Spray must not creep under the plastic canopy that covers a drone's flight electronics. We need the seal between the canopy's foot and the flat plate below it, 300 a year.

- Seen from above, the outside of the canopy's wall is twelve-sided: six short sides 38 mm long, 119 mm from the centre, and six long sides between them, 112.6 mm from the centre.
- The wall is 2 mm thick, and a lip runs 2.5 mm outward from it all round.
- Four round lugs, 11 mm across, sit 117 mm from the centre, at 30, 150, 210 and 330 degrees from the middle of a short side. A 6 mm foot under each lands on the plate and holds the rest of the canopy 1 mm above it.
- Only four M3 screws, one in each lug, press the canopy down.
- The canopy comes off for service and goes back on the same seal.

Four screws around a rim this long can't press a solid rubber ring evenly, so the seal is soft foam. Its cells must be closed: open ones, squeezed by only a third, soak up spray and let it through. I take closed-cell EPDM foam with no chloroprene in it, as that gives off hydrogen chloride under the laser. The sheet is 1.5 mm thick. The lugs' feet stop the canopy at 1 mm, so the foam is always squeezed by a third, however hard the screws are tightened.

The band is 6.5 mm wide. Its outer edge follows the lip, and its inner edge runs 4 mm inside the wall's outer face, so the 2 mm wall stands fully on foam even if the piece is laid a little off. At each lug the band widens to the lug's 11 mm circle, with a 6.4 mm hole that lets the foot through to the plate.

I laser-cut it from sheet in one piece, without joints at the corners. At 300 a year that saves a cutting die.

The part in CadQuery (millimetres):

```python
"""Canopy gasket."""

from math import cos, radians, sin, tan
import cadquery as cq

ARMS = 6
ARM_STEP = 360 // ARMS
ARM_ANGLES = range(0, 360, ARM_STEP)
GASKET_T = 1.5
CANOPY_FOOT = (119, 19)
LIP_W = 2.5
LUG_R, LUG_ANGLES, LUG_D = 117, (30, 150, 210, 330), 11
LUG_STOP = 6  # a foot under each lug lands on the plate and leaves the foam squeezed by a third


def turned(x, y, angle):
    a = radians(angle)
    return x * cos(a) - y * sin(a), x * sin(a) + y * cos(a)


def ring_of(r, angles):
    return [turned(r, 0, a) for a in angles]


LUG_POSTS = ring_of(LUG_R, LUG_ANGLES)


def canopy_ring(corner):
    return [turned(corner[0], s * corner[1], a) for a in ARM_ANGLES for s in (-1, 1)]


def canopy_rim(grow):
    points = canopy_ring((CANOPY_FOOT[0] + grow, CANOPY_FOOT[1] + grow * tan(radians(15))))
    return cq.Workplane("XY").polyline(points).close().extrude(GASKET_T)


def canopy_flange(hole):
    lugs = cq.Workplane("XY").pushPoints(LUG_POSTS).circle(LUG_D / 2).extrude(GASKET_T)
    holes = cq.Workplane("XY").pushPoints(LUG_POSTS).circle(hole / 2).extrude(GASKET_T)
    return canopy_rim(LIP_W).union(lugs).cut(holes)


gasket = canopy_flange(LUG_STOP + 0.4).cut(canopy_rim(-4))

result = gasket
```
